Each rotor of a small quadcopter has a motor and one gear stage. This part holds both axes in the pod. 200,000 a year.

Datum: rotor axis, x outward, z = 0 on the pod's supports.

- Two bushes, 4 mm outside and 3 mm long, guide a 2 mm shaft. The shaft's collar and the gear's hub face each other 22.2 mm apart, at z = 19.45 and −2.75 in mid-float; total float is 0.5 mm.
- Motor: 8.5 mm can, axis at x = −15.62, face at z = −1.7, shaft down. The module 0.4 gears need this distance in damp air too.
- Supports: two ledges at ±60 degrees, from 14.8 mm radius to shoulders at 16.1, and a third, with a 1.6 mm pin standing on it, at x = −26.
- Two 1.4 mm screws at x = −16, y = ±8.6 clamp a gap of 1.2 mm.
- The gear, 28.1 mm across, turns below z = −3.4.
- Ceiling beside tube and motor: z = 8.
- Two 0.7 mm motor wires need guiding.
- Load: 10 N down the shaft.

Bushes and motor sit in one moulding, so the mould sets the gear distance and assembly can't change it. PP with 30% glass is stiff and takes up almost no water, so the distance holds in damp air.

The tube ends at z = −2.5 and 19.2. Its 21.7 mm length leaves 0.5 mm of float between collar and gear. The bushes press into 3.96 mm seats, the motor into an 8.42 mm socket 5.9 mm deep.

Three spokes carry the load to the three ledges. With 10 N on the shaft, a front spoke takes up to 3.9 N. The ribs on the spokes taper outward; at 13 mm radius the section is at least 0.9 x 1.7 mm and sees about 3.9 x 2.4 / 0.44 = 21 MPa.

The plate is 1.2 mm thick, to fill the screws' gap. A fork on the tail holds the wires. Away from the gate at the tail, where the melt joins, pads thicken the motor's socket and the lower bush's seat by 0.6 mm.

The part in CadQuery (millimetres):

```python
"""Carrier."""

from math import radians, tan
import cadquery as cq

SEAM = 77.5
GAP = 0.1  # between mouldings that lie in each other
WIRE_SLOT_W = 1.3
SLOT_FLARE = 0.4
CLEAR_D = 1.6
BOSS_D = 3
BOSS_JOINT = 76.3
LEAD_IN = 0.3
POD_SCREW = (-16, 8.6)
MODULE = 0.4
PINION_TEETH = 9
GEAR_TEETH = 69
MOTOR_AT = -(MODULE * (PINION_TEETH + GEAR_TEETH) / 2 + 0.02)
MOTOR_D = 8.5
MOTOR_FACE = 74.6
MOTOR_PRESS = 0.08
BUSH_D = 4
BUSH_L = 3
BUSH_PRESS = 0.04
TUBE_D, TUBE_TOP = 5.8, 95.5
TUBE_BOTTOM = 73.8
TUBE_FOOT_D = 6
TUBE_WAIST = 85
TUBE_BORE = 3.3
SOCKET_WALL, SOCKET_FLOOR, SOCKET_TOP, SOCKET_HOLE_D = 0.8, 0.9, 80.5, 5.4
KNIT_PAD_D, KNIT_PAD_T = 4, 0.6  # thickens the motor's socket and the lower bush's seat on the side away from the gate, where the melt knits
REST_R, RESTS, SPOKE_W, SHOE_L, SHOE_W = 16, (-60, 60), 1.2, 1.7, 3
CARRIER_RIB, SPOKE_RIB_R, SPOKE_RIB_TOP, TAIL_W = 0.9, 14.3, 83.2, 3.8
CARRIER_PIN, CARRIER_PIN_D, FORK_AT, FORK_SILL, FORK_TOP = (-26, 0), 1.6, -23.6, 80.5, 83.4


def both_flanks(x, y):
    return [(x, y), (x, -y)]


def mirrored(half):
    return [*half, *[(-x, *rest) for x, *rest in reversed(half)]]


def post(d, root, end, draft=0.0):
    """A round boss or core pin on the z axis, d across at its end and wider at its root."""
    height = abs(end - root)
    pnt, direction = cq.Vector(0, 0, root), cq.Vector(0, 0, 1 if end > root else -1)
    if not draft:
        solid = cq.Solid.makeCylinder(d / 2, height, pnt, direction)
    else:
        solid = cq.Solid.makeCone(d / 2 + height * tan(radians(draft)), d / 2, height, pnt, direction)
    return cq.Workplane(obj=solid)


def rib(width, length, root, end, draft=0.6):
    """A rib on the z axis, width by length at its end and wider at its root."""
    more = 2 * abs(end - root) * tan(radians(draft))
    return cq.Workplane("XY", origin=(0, 0, root)).rect(width + more, length + more).extrude(end - root, taper=draft)


def wire_slot(width, sill, top):
    """A slot along x through a rib, with a flared mouth."""
    half = [(width / 2, sill), (width / 2 + 0.03, top - 2 * SLOT_FLARE), (width / 2 + SLOT_FLARE, top)]
    return cq.Workplane("YZ").polyline(mirrored(half)).close().extrude(0.8, both=True)


def turned(points):
    """A solid of revolution from its half section."""
    return cq.Workplane("XZ").polyline(points).close().revolve(360, (0, 0), (0, 1))


def make_carrier():
    """The shaft's tube and the motor's socket on three spokes. Deep ribs lead a push on the rotor to the pod's rests;
    the tail sits on the pod's pin, and its fork holds the motor's wires. z = 0 is the underside of the spokes."""
    at, seat = lambda z: z - BOSS_JOINT, BUSH_D - BUSH_PRESS

    tube = post(TUBE_D, 0, at(TUBE_TOP), 0.6).edges(">Z").chamfer(LEAD_IN)
    part = tube.union(post(TUBE_FOOT_D, 0, at(TUBE_BOTTOM), 2))

    spoke = cq.Workplane("XY").box(REST_R, SPOKE_W, at(SEAM), centered=(False, True, False))
    spoke_rib = (
        rib(SPOKE_RIB_R, CARRIER_RIB, at(SEAM), at(SPOKE_RIB_TOP))
        .translate((SPOKE_RIB_R / 2, 0, 0))
        .intersect(turned([(0, at(SEAM)), (SPOKE_RIB_R, at(SEAM)), (0, at(SPOKE_RIB_TOP))]))
    )
    for angle in (*RESTS, 180):
        part = part.union(spoke.rotate((0, 0, 0), (0, 0, 1), angle))
        part = part.union(spoke_rib.rotate((0, 0, 0), (0, 0, 1), angle))
    shoe = (
        cq.Workplane("XY")
        .box(SHOE_L, SHOE_W, at(SEAM), centered=(True, True, False))
        .edges("|Z").fillet(0.5)
        .translate((REST_R - SHOE_L / 2, 0, 0))
    )
    for angle in RESTS:
        part = part.union(shoe.rotate((0, 0, 0), (0, 0, 1), angle))

    crossbar = (
        cq.Workplane("XY", origin=(POD_SCREW[0], 0, 0))
        .slot2D(2 * POD_SCREW[1] + BOSS_D + 1, BOSS_D + 1, 90)
        .extrude(at(SEAM))
    )
    tail = (
        cq.Workplane("XY", origin=((MOTOR_AT + CARRIER_PIN[0]) / 2, 0, 0))
        .slot2D(MOTOR_AT - CARRIER_PIN[0] + TAIL_W, TAIL_W)
        .extrude(at(SEAM))
    )
    fork = (
        rib(CARRIER_RIB, TAIL_W - 2 * GAP, at(SEAM), at(FORK_TOP))
        .cut(wire_slot(WIRE_SLOT_W + GAP, at(FORK_SILL), at(FORK_TOP)))
        .translate((FORK_AT, 0, 0))
    )
    part = part.union(crossbar).union(tail).union(fork)

    for skin, top, bottom in (
        (MOTOR_AT + MOTOR_D / 2 + SOCKET_WALL, SOCKET_TOP, MOTOR_FACE - SOCKET_FLOOR),
        (TUBE_FOOT_D / 2, SEAM, TUBE_BOTTOM),
    ):
        for end in (top, bottom):
            part = part.union(post(KNIT_PAD_D, 0, at(end), 1).translate((skin + KNIT_PAD_T - KNIT_PAD_D / 2, 0, 0)))

    for boss in (
        post(MOTOR_D + 2 * SOCKET_WALL, 0, at(SOCKET_TOP), 0.5),
        post(MOTOR_D + 2 * SOCKET_WALL, 0, at(MOTOR_FACE) - SOCKET_FLOOR, 1),
    ):
        part = part.union(boss.translate((MOTOR_AT, 0, 0)))
    for core in (
        post(MOTOR_D - MOTOR_PRESS, at(SOCKET_TOP), at(MOTOR_FACE)),
        post(SOCKET_HOLE_D, 0, at(MOTOR_FACE) - SOCKET_FLOOR),
        post(MOTOR_D - MOTOR_PRESS, at(SOCKET_TOP), at(SOCKET_TOP) - 0.6, 25),
    ):
        part = part.cut(core.translate((MOTOR_AT, 0, 0)))

    for end, inward in ((at(TUBE_BOTTOM), 1), (at(TUBE_TOP), -1)):
        part = (
            part.cut(post(TUBE_BORE, end, at(TUBE_WAIST), 0.6))
            .cut(post(seat, end, end + inward * BUSH_L))
            .cut(post(seat, end, end + inward * 0.4, 20))
        )

    top_face = cq.Workplane("XY", origin=(0, 0, at(SEAM)))
    part = part.copyWorkplane(top_face).pushPoints(both_flanks(*POD_SCREW)).hole(CLEAR_D)
    return part.copyWorkplane(top_face).pushPoints([CARRIER_PIN]).hole(CARRIER_PIN_D + 2 * GAP)


result = make_carrier()
```
